This is the foot of a robot arm. It joins the arm's first joint to a machine frame and takes in the supply cable. Heights are from the frame's face, angles about the joint's axis.

- Frame: four M8 screws on a 134 mm circle at 0, 90, 180 and 270°; two 8 mm pins on it at 45 and 225°. Room: 170 mm diameter.
- Joint: a 99.99 mm h6 spigot enters from above to 17.5 mm; its shoulder rests at 28 mm. Twelve radial M4 countersunk screws at 22.5 mm, from 15° in 30° steps. A 3 mm dowel stands 2.5 mm out of the spigot at 0°, height 25.5 mm.
- A rubber band, stretched to 115.6 mm inside and 11 mm wide, covers the screws.
- Socket at −45°, height 8.5 mm: 11 mm barrel with a 2 mm key 5.1 mm off its axis, 12.8 mm flange, M14 × 1 clamping ring. Its 4.4 mm harness turns upward at 9 mm radius.
- Peak load 204 N m, in twist or tilt.
- Coolant splash; the frame may be open underneath.
- 1,000 a year.

Nearly every face is round about one axis, so I turn the base from 6061-T6 bar and mill only the screw notches and the dowel's slot. At 1,000 a year that needs no casting pattern.

The flange is 150 mm across, which leaves 8 mm outside the screw circle. The socket sets its 17 mm height: an M14 thread at mid-height leaves 1.5 mm of metal above and below. The thread's 15 mm mouth reaches up to 16 mm, where a 1 mm chamfer on the rim's top edge would begin and leave a sharp edge; that chamfer is therefore 0.5 mm, which leaves 0.5 mm of metal there. Notches 6 mm deep sink most of the M8 heads' 8 mm and leave 11 mm under them. In tilt, 204 N m over 134 mm pulls a screw with at most 1.5 kN.

The collar is bored 100 mm and its wall is 7.8 mm thick, enough for the countersinks. A slot through it takes the dowel. Below the spigot a 76 mm room lets the harness turn upward. A closed 2.5 mm floor keeps out splash from an open frame.

The part in build123d (millimetres):

```python
"""Base."""

import functools
import math
from types import SimpleNamespace
from build123d import *

SHOULDER_Z = 96
RATIO, EFFICIENCY = 101, 0.75  # flexspline held, circular spline driven
LEAD_IN = 0.5
CLEAR = {2.5: 2.9, 3: 3.4, 4: 4.5, 8: 9}
HEADS = {
    "ISO4762": {2.5: (4.5, 2.5, 2), 3: (5.5, 3, 2.5), 4: (7, 4, 3)},
    "ISO10642": {3: (6.72, 1.86, 2), 4: (8.96, 2.48, 2.5)},
    "ISO7380": {3: (5.7, 1.65, 2)},
    "ISO4026": {3: (3, 0, 1.5)},
}
SUNK = 0.25  # countersunk heads below the band's seat
REAM_STOCK, REAM_SPARE = 0.2, 1  # pin holes are drilled so much smaller and deeper
KEYWAY = (3.1, 4.3)
BAND_T = 1.2
PILOT = 2  # depth of the pilots in the stack
MOTOR_FLANGE = 3
PLATE_LIP = 1.2
BACK_LIP = 3
MAGNET_OVER = 2
WINDING_ROOM = 1.5
MIDDLE_POST = 10
BOARD_T = 1.6
STAR_T = 1.5
SLIP_WASHER_T = 0.8
LINING_T = 0.5
SOLENOID_L = 10
SOLENOID_AXIS = 7.5
SOLENOID_SUNK = 4
GUIDE_L = 4
ENCODER_T = 1.5
ENCODER_HUB = 4
READER_H = 1
READER_GAP = 0.5
RIB_ROOM = 0.5
FET_H = 1
PAD_SQUEEZED = 0.8
BIG_FET = SimpleNamespace(part="CSD19532Q5B", milliohms=4.9, l=6, w=5, row=6.2, aside=5.7, grams=0.1)
BASE_D, BASE_T = 150, 17
BASE_FLOOR, BASE_ROOM_R, BASE_LEDGE = 2.5, 38, 16
BASE_PCD, BASE_BOLT, NOTCH_W, NOTCH_DEPTH, NOTCH_FLARE = 134, 8, 15, 6, 4
PIN_D, PIN_DEPTH, PIN_AT = 8, 8, 45
INLET_AT, INLET_MOUTH = -45, (15, 1)
INLET_M = 14
INLET_PITCH = 1
INLET_THREAD = 6.5
INLET_WELL = 8
INLET_PLAY = 0.1
INLET_KEY = SimpleNamespace(d=2, l=3, aside=5.1)  # it keeps the socket from turning
INLET_WAY = 11
CAN_PAIR, STOP_PAIR = (1.4, "green plastic"), (1.4, "yellow plastic")  # twisted, each of two 0.08 mm2 cores
ARM_BUS = SimpleNamespace(d=4.4, bend=9, cores=[(2.1, "red plastic"), CAN_PAIR, (2.1, "black plastic"), STOP_PAIR])
ARM_PHASES = SimpleNamespace(d=4.6, bend=8.5, cores=[(2.1, "orange plastic")] * 3)


class Size(SimpleNamespace):
    """One size of joint. Its z runs from the output to the cap and is 0 on the axis of the branch, which points along x."""

    def work_out(self):
        """Add the sizes that follow from the given ones."""
        # The reducer is sold as gear_nm at 2000 rpm, and may carry "mean" all day; the joint's rating is that or the motor's, whichever is less.
        self.rated = min(self.mean, math.floor(self.motor_nm * RATIO * EFFICIENCY))
        self.band_w = self.branch - self.bend
        self.band_r = self.r - BAND_T
        self.spigot_l = self.band_w - LEAD_IN
        self.z_face = -self.end - self.gap  # the next limb's collar bears here
        self.z_out = -self.end - PILOT  # circular spline on the output flange
        self.z_web = self.z_out - self.web
        self.z_rollers = self.z_out + self.spline_w
        self.z_case = self.z_rollers + 1
        self.z_brim = self.z_case + self.rollers_w
        self.z_plate = self.z_brim + self.plate_t
        self.z_motor = self.z_plate + self.plate_t
        self.z_seat = self.z_motor + MOTOR_FLANGE
        self.z_nose = self.z_out + 1  # front end of the rotor shaft
        self.z_clip = self.z_nose + self.clip.edge
        self.z_cam = self.z_clip + self.clip.t + 0.1
        self.z_wave = self.z_plate + 1  # nested wave washers, stronger than the wave generator's thrust
        self.z_front = self.z_wave + self.wave.high + (self.wave.count - 1) * self.wave.t  # front bearing
        self.z_seal = self.z_wave - PLATE_LIP
        self.z_stack = self.z_wave + self.ball_w + WINDING_ROOM + self.winding
        self.z_magnets = self.z_stack + self.stack + MAGNET_OVER
        self.z_wall = self.z_stack + self.stack + self.winding + WINDING_ROOM
        self.z_back = self.z_wall + self.back_t
        self.z_lip = self.z_back - BACK_LIP
        self.z_rear = self.z_lip - self.ball_w  # rear bearing; it locates the rotor, and so keeps the encoder's gap
        self.z_pocket = self.z_back - SOLENOID_SUNK
        self.z_star = self.z_pocket + SOLENOID_AXIS - STAR_T / 2
        self.z_slip = self.z_star - LINING_T - SLIP_WASHER_T
        self.z_disc = self.z_star + STAR_T + LINING_T + SLIP_WASHER_T
        self.z_lock = self.z_disc + self.disc.high + self.clip.t  # back of the brake's circlip
        self.z_board = self.z_back + self.rib_h
        self.z_sink = self.z_board - FET_H - PAD_SQUEEZED
        self.z_tail = self.z_board - READER_H - READER_GAP - ENCODER_T
        self.z_parts = self.z_board + BOARD_T
        self.z_ring = self.z_parts + READER_H + READER_GAP
        self.z_tube = self.z_ring + ENCODER_T + ENCODER_HUB
        self.z_bracket = self.z_parts + MIDDLE_POST
        self.rib_in, self.rib_out = self.star_r + RIB_ROOM, self.pilot_r - 1
        self.solenoid_r = self.rib_in + GUIDE_L + SOLENOID_L / 2
        # The large joint's brake slips at 189 N m: over the 114 that gravity asks, and under the reducer's peak of 204.
        self.lining = (self.shaft_r + 0.25, self.disc.od / 2)


ARM_GROMMET = SimpleNamespace(name="Arm grommet", hole=7, free=4, loom=ARM_BUS, od=11, lip=1.5, grams=0.4)
SHAFT_25 = dict(  # what sits on the rotor shaft of the large and medium joints
    kit="Arm", shaft_r=12.5, shoulder_r=14.2, flats=23, cam_flats=23, bush_r=9.5, bush_l=15, tube_r=7.5, tube_wall=1.5, tube_seal_r=10.5,
    ball="6805", ball_r=18.5, ball_w=7, ball_split=14.5, lip_r=16.5, seal_r=20, back_t=11,
    wave=SimpleNamespace(od=36.6, bore=31, t=0.4, high=1.8, newtons=60, count=3),
    clip=SimpleNamespace(t=1.2, lug=4.4, back=3, hole=2, wide=4, groove=23.9, gap=4.2, edge=1.7),
    star_r=21, star_teeth=4, tooth_w=4, rib_h=13, disc=SimpleNamespace(od=35, bore=25.4, high=0.7),
    phases=ARM_PHASES, window=SimpleNamespace(l=17, w=8, aside=1), bus_plug="Power", motor_plug="Phase", bus_amps=16, amps_on=4, riser_grommet=ARM_GROMMET, cooled=True)
LARGE = Size(
    name="Large", r=59, end=61, gap=7, bend=61, branch=72,
    seam=(41.5, 22), crease=(58.5, 49.5, 17), ledge=(55.5, 62.5, 8), top=(46, 73.5, 6), crown=(40, 7), cap_pcr=51, cap_screws={45: 10, 135: 25, 225: 25, 315: 10},
    wall=4.5, collar_r=50, spigot_bore_r=42.5, radial=(12, 4, 14), web=8, pilot_r=47, seat_h=12, shelf=48,  # screws: count, M, length
    case_r=55, case_pcr=51, case=(12, 4, 40), spline_r=42.5, out_pcr=38.5, out=(12, 4, 25),
    gear=25, teeth_r=31.75, spline_w=10, rollers_r=45, rollers_w=20, plate_t=3, brim_r=40, cam_w=7,
    stator_r=42.5, stack=23, winding=5.5, rim=2.2, gap_r=31.5, drum_r=25.5, drum_holes=(8, 19.5, 8), lead_r=36, knob_l=17,
    board_r=47.5, post_r=42, plug_r=33, riser_r=47.5, bridge_r=34, fet=BIG_FET, link_capacitors=10, grommet=ARM_GROMMET,
    disc_t=0.5, disc_free=1.25, disc_newtons=155, gear_nm=87, mean=140, peak=204, motor_nm=2.4, wound="delta, 18 A, 2750 rpm", motor_amps=14,
    grams=dict(outer=430, inner=420, spline=180, flex=140, cam=140, stack=291, windings=170, magnets=191), **SHAFT_25)
LARGE.work_out()
BASE_H = SHOULDER_Z + LARGE.z_face
UP = (Align.CENTER, Align.CENTER, Align.MIN)
DOWN = (Align.CENTER, Align.CENTER, Align.MAX)


def chamfered(corners):
    """The points of an outline whose corners are (radius, z) or (radius, z, chamfer)."""
    points = []
    for k, (r, z, *cut) in enumerate(corners):
        for other in (corners[k - 1], corners[(k + 1) % len(corners)]) if cut else ():
            share = cut[0] / math.dist((r, z), other[:2])
            points.append((r + (other[0] - r) * share, z + (other[1] - z) * share))
        if not cut:
            points.append((r, z))
    return points


def half_section(corners):
    """The sketch of a round piece."""
    with BuildSketch(Plane.XZ) as section:
        with BuildLine():
            Polyline(chamfered(corners), close=True)
        make_face()
    return section.sketch


def polar(radius, angle, z=0):
    return Vector(radius * math.cos(math.radians(angle)), radius * math.sin(math.radians(angle)), z)


def circle_of(radius, count, z, facing=1, start=None):
    """Places on a bolt circle, their z out of the face; the first stands half a step from x unless start is given."""
    first = 180 / count if start is None else start
    return [Plane(polar(radius, first + 360 * k / count, z), x_dir=(1, 0, 0), z_dir=(0, 0, facing)).location for k in range(count)]


def outward(radius, angle, z):
    """A place on a round face, its z pointing away from the axis."""
    return Plane(polar(radius, angle, z), x_dir=(0, 0, 1), z_dir=polar(1, angle)).location


def radial_places(j, collar, radius):
    """The radial screws of a collar, whose frame lies on its end face with z pointing out."""
    return [collar * outward(radius, (k + 0.5) * 360 / j.radial[0], -j.band_w / 2) for k in range(j.radial[0])]


@functools.cache
def countersunk_hole(m, depth):
    """For an ISO 10642 head that lies SUNK under the face."""
    head, shank = HEADS["ISO10642"][m][0] / 2 + SUNK, CLEAR[m] / 2
    with BuildPart(mode=Mode.PRIVATE) as hole:
        revolve(half_section([(0, 0.2), (head + 0.2, 0.2), (shank, shank - head), (shank, -depth), (0, -depth)]), Axis.Z)
    return hole.part


def pin_hole(d, depth):
    """Reamed H7, in a flat-bottomed pilot hole."""
    pilot = (d - REAM_STOCK) / 2
    with BuildPart(mode=Mode.PRIVATE) as hole:
        revolve(half_section([(0, 0), (d / 2, 0), (d / 2, -depth), (pilot, -depth), (pilot, -depth - REAM_SPARE), (0, -depth - REAM_SPARE)]), Axis.Z)
    return hole.part


def collar_holes(j, collar):
    """The holes of the radial screws, and the keyway for the spigot's dowel."""
    with BuildPart(mode=Mode.PRIVATE) as keyway:
        with Locations((j.collar_r - 1, 0, 0)):
            Box(j.r - j.collar_r + 1, *KEYWAY, align=(Align.MIN, Align.CENTER, Align.MAX))
    return [collar * keyway.part, *(place * countersunk_hole(j.radial[1], j.band_r - j.collar_r + 1) for place in radial_places(j, collar, j.band_r))]


BASE_COLLAR = Pos(0, 0, BASE_H)
INLET = outward(BASE_D / 2 - INLET_WELL, INLET_AT, BASE_T / 2)


def base_outline():
    j = LARGE
    return [(0, 0), (BASE_D / 2, 0, LEAD_IN), (BASE_D / 2, BASE_T, LEAD_IN), (j.band_r, BASE_T), (j.band_r, BASE_H), (j.collar_r, BASE_H, LEAD_IN),
            (j.collar_r, BASE_LEDGE), (BASE_ROOM_R, BASE_LEDGE, LEAD_IN), (BASE_ROOM_R, BASE_FLOOR), (0, BASE_FLOOR)]


with BuildPart() as base:
    revolve(half_section(base_outline()), Axis.Z)
    with BuildSketch(Plane.XY.offset(BASE_T)):
        with PolarLocations(BASE_PCD / 2 + NOTCH_W / 2, 4):
            SlotCenterToCenter(NOTCH_W, NOTCH_W)
        with PolarLocations(BASE_D / 2, 4):
            mouth = NOTCH_W / 2 + NOTCH_FLARE
            Polygon((0, -mouth), (0, mouth), (-mouth, 0), align=None)
    extrude(amount=-NOTCH_DEPTH, mode=Mode.SUBTRACT)
    with PolarLocations(BASE_PCD / 2, 4):
        Cylinder(CLEAR[BASE_BOLT] / 2, BASE_T, align=UP, mode=Mode.SUBTRACT)
    with Locations(circle_of(BASE_PCD / 2, 2, 0, -1, PIN_AT)):
        add(pin_hole(PIN_D, PIN_DEPTH), mode=Mode.SUBTRACT)
    with Locations(INLET * Pos(0, 0, INLET_WELL)):
        for bore, depth in (INLET_MOUTH, (INLET_M, INLET_THREAD), (INLET_M - INLET_PITCH, INLET_WELL), (INLET_WAY, BASE_D / 2 - BASE_ROOM_R + 1)):
            Cylinder(bore / 2, depth, align=DOWN, mode=Mode.SUBTRACT)
    with Locations(INLET * Pos(0, INLET_KEY.aside)):
        Cylinder((INLET_KEY.d + INLET_PLAY) / 2, INLET_KEY.l + LEAD_IN, align=DOWN, mode=Mode.SUBTRACT)
    add(collar_holes(LARGE, BASE_COLLAR), mode=Mode.SUBTRACT)

result = base.part
```
